Two upright shafts in each walking robot, 120 a year, carry the drive from a worm wheel down to a crank gear. The gear has 40 teeth of module 0.5 at 20°, is 4 mm wide and stands 12.68 mm away; the ratio is to be 4:1. Heights count from the gear's lower face. A flanged bush of 2.5 mm bore ends at -0.1 and is 3.2 mm long; a second runs from 10.5 to 13.7. The worm wheel, 2.5 mm bore and 3.5 mm wide, turns loosely on the shaft from height 17.5. A cross pin of 1 mm at 17.4 drives it, and a spring above presses it down with up to 10 N against a DIN 6799 1.5 clip whose lower face is at 25.3. Torque reaches 42 mN m, and the worm may lift the shaft.

A 4:1 ratio on 40 teeth leaves ten for the pinion, too few to cut at standard depth without weakening their roots. I shift the profile outward by 0.3 of a module, which the 12.68 mm centre distance allows. The root circle is then 4.05 mm, and the teeth are cut in one piece with the shaft.

Brass C360 turns cleanly and runs well in plain bushes. Both journals, 2.45 mm across, are made in one chucking so that they share an axis; then the teeth are hobbed and the cross hole is drilled. At 42 mN m the upper journal sees about 22 MPa in torsion where the cross hole weakens it.

Between the bushes the shaft is 3.5 mm thick and ends in a shoulder at 10.1. That leaves 0.4 mm below the upper bush, so it cannot bind, and limits the lift from the worm. Above, one journal diameter runs through wheel, spring and clip groove to 26.6 mm, so wheel and spring slip on from the top; the clip is then pushed into its groove from the side.

The model, in FreeCAD:

```python
"""Pinion shaft."""

import math
import FreeCAD as App
import Part
from FreeCAD import Vector

plate = 1.2
float_z = 0.1  # between turned faces, and under a thrust face
stack_play = 0.4  # at the free end of whatever lies between printed faces
seat_z = 30.4  # top of the bosses under the gears
cover_z = 41.6
deck_z = cover_z + plate
module = 0.5
pressure_angle = 20
backlash = 0.05
pinion_teeth = 10
pinion_shift = 0.3
pinion_w = 4
wheel_w = 3.5
gear_z = seat_z + float_z
shaft_d, shaft_foot, bearing_d, running_play = 3.5, 3.5, 2.5, 0.05
flange_t = 0.6
notch_depth, notch_angle = 0.5, 120
cross_pin_d = 1
spring_len = 4.3
clip_groove_d = 1.5
clip_t = 0.4
clip_land = 0.9
motor_flats = 15
motor_z = deck_z + motor_flats / 2
wheel_z = motor_z - 2.3
wheel_top = wheel_z + wheel_w
clip_z = wheel_top + spring_len
upper_bush_z = cover_z - flange_t
shaft_shoulder, shaft_top = upper_bush_z - stack_play - gear_z, clip_z + clip_t + clip_land - gear_z  # from the pinion's lower face
cross_pin_z = wheel_z + notch_depth - cross_pin_d / 2 / math.sin(math.radians(notch_angle / 2))


def gear_outline(teeth, shift=0, thinning=backlash, face_module=module):
    """Involute teeth, the first one on +X."""
    alpha, pitch_r = math.radians(pressure_angle), face_module * teeth / 2
    base_r, tip_r, root_r = pitch_r * math.cos(alpha), pitch_r + module * (1 + shift), pitch_r - module * (1.25 - shift)
    half = (face_module * (math.pi / 2 + 2 * shift * math.tan(alpha)) - thinning) / (2 * pitch_r) + math.tan(alpha) - alpha
    foot_r = max(base_r, root_r)

    def flank(tooth, radius, side):
        roll = math.acos(min(base_r / radius, 1))
        angle = 2 * math.pi * tooth / teeth + side * (half - math.tan(roll) + roll)
        return Vector(radius * math.cos(angle), radius * math.sin(angle), 0)

    edges = []
    for k in range(teeth):
        for side in (-1, 1):
            edges.append(Part.Arc(*[flank(k, r, side) for r in (foot_r, (foot_r + tip_r) / 2, tip_r)]).toShape())
            if foot_r > root_r:
                edges.append(Part.LineSegment(flank(k, root_r, side), flank(k, foot_r, side)).toShape())
        edges.append(Part.Arc(flank(k, tip_r, -1), flank(k, tip_r, 0), flank(k, tip_r, 1)).toShape())
        edges.append(Part.Arc(flank(k, root_r, 1), flank(k + 0.5, root_r, 0), flank(k + 1, root_r, -1)).toShape())
    return Part.Face(Part.Wire(Part.sortEdges(edges)[0]))


journal_r = (bearing_d - running_play) / 2
pinion = gear_outline(pinion_teeth, pinion_shift, thinning=0).extrude(Vector(0, 0, pinion_w))
shoulder = Part.makeCylinder(shaft_d / 2, shaft_shoulder)
journal = Part.makeCylinder(journal_r, shaft_foot + shaft_top, Vector(0, 0, -shaft_foot))
shaft = pinion.multiFuse([shoulder, journal]).removeSplitter()

ends = [e for e in shaft.Edges
        if abs(e.CenterOfMass.z + shaft_foot) < 0.001 or abs(e.CenterOfMass.z - shaft_top) < 0.001]
shaft = shaft.makeChamfer(0.3, ends)

groove_w = clip_t + running_play
groove_base = Vector(0, 0, clip_z + clip_t - gear_z - groove_w)
groove = Part.makeCylinder(shaft_d, groove_w, groove_base).cut(
    Part.makeCylinder(clip_groove_d / 2, groove_w, groove_base))
shaft = shaft.cut(groove)

cross_hole = Part.makeCylinder(cross_pin_d / 2, 2 * shaft_d, Vector(-shaft_d, 0, cross_pin_z - gear_z), Vector(1, 0, 0))
shaft = shaft.cut(cross_hole)

result = shaft
Part.show(result)
```
